A lidar stands above the mast of an outdoor robot vehicle. This part holds it up.

- Below is the mast's flat sheet metal top, and 100 mm above that the underside of the plate that carries the lidar.
- Both neighbours have three holes for M4 screws on a 26 mm circle, at 0°, 130° and 230°. The screws come from below and from above, and reach up to 8.3 mm into this part.
- The lidar weighs 1 kg, with its middle 58 mm above the plate's underside. Allow for jolts of 5 g.
- The lidar's cable passes outside, 30 mm from the axis at the nearest.
- The lidar must not sway, because its map depends on a steady view.
- 40 a year, painted.

A round post can be turned and tapped from both ends. It is 100 mm long in 6061-T6.

The screw circle sets the section. With M4 threads on 26 mm, an outside of 38 mm and a bore of 14 mm leave 4 mm of metal on either side of each thread. The outside also stays 11 mm clear of the cable. The bore takes out weight where it does little for stiffness.

A 5 g jolt on 1 kg, 158 mm above the foot, makes 49 × 0.158 = 7.7 N m. In this section that is 1.5 MPa, so the post itself hardly bends, and any sway will come from the sheet metal below.

The threads are 10 mm deep, so the longest screw ends 1.7 mm before the last turn. Their uneven angles, repeated at both ends, let the lidar's plate go on one way only.

CAD program (build123d, mm):

```python
"""Lidar post."""

from math import radians, sin, tan
from build123d import *

PITCH = {2.5: 0.45, 3: 0.5, 4: 0.7, 5: 0.8, 6: 1.0, 8: 1.25, 10: 1.5, 12: 1.75}  # ISO metric coarse
POST_D = 38
POST_H = 100
POST_PCD = 26
POST_SCREWS = (0, 130, 230)  # uneven, so that the lidar goes on one way only
DOWN = (Align.CENTER, Align.CENTER, Align.MAX)


def polygon(points, corners):
    """A flat face through points in space; a corner's number is its radius, or its chamfer if negative."""
    stops = []
    for before, here, after, size in zip(points[-1:] + points, points, points[1:] + points[:1], corners):
        a, b = (before - here).normalized(), (after - here).normalized()
        half = radians(a.get_angle(b)) / 2
        leg = size / tan(half) if size > 0 else -size
        crown = here + (a + b).normalized() * (size / sin(half) - size) if size > 0 else None
        stops.append((here + a * leg, crown, here + b * leg))
    edges = []
    for (start, crown, end), (following, _, _) in zip(stops, stops[1:] + stops[:1]):
        if crown is not None:
            edges.append(Edge.make_three_point_arc(start, crown, end))
        elif (end - start).length > 1e-6:
            edges.append(Edge.make_line(start, end))
        if (following - end).length > 1e-6:
            edges.append(Edge.make_line(end, following))
    return Face(Wire(edges))


def sketch(points, plane=Plane.XY):
    """A closed outline of (u, v) or (u, v, corner) on a plane."""
    return polygon([plane.from_local_coords((p[0], p[1], 0)) for p in points], [p[2] if len(p) > 2 else 0 for p in points])


def half_section(points):
    """The half section of a round piece, from (diameter, z) or (diameter, z, corner)."""
    return sketch([(p[0] / 2, *p[1:]) for p in points], Plane.XZ)


def at_angles(pcd, angles, z=0):
    return [Rot(0, 0, angle) * Pos(pcd / 2, 0, z) for angle in angles]


def drilled(places, d, depth, lead=0.0):
    """Holes along -z of each place; on a curved face they begin by lead outside it."""
    with Locations(*[at * Pos(0, 0, lead) for at in places]):
        Cylinder(d / 2, depth + lead, align=DOWN, mode=Mode.SUBTRACT)


def tapped(places, thread, depth):
    """Blind threads, with three pitches of core hole under them."""
    drilled(places, thread, depth)
    drilled(places, thread - PITCH[thread], depth + 3 * PITCH[thread])


def make_ring(bore, outside, z0, z1):
    with BuildPart() as ring:
        revolve(half_section([(bore, z0), (outside, z0), (outside, z1), (bore, z1)]), Axis.Z)
    return ring.part


with BuildPart() as post:
    add(make_ring(14, POST_D, 0, POST_H))
    tapped(at_angles(POST_PCD, POST_SCREWS, POST_H) + [at * Rot(180, 0, 0) for at in at_angles(POST_PCD, POST_SCREWS)], 4, 10)

result = post.part
```
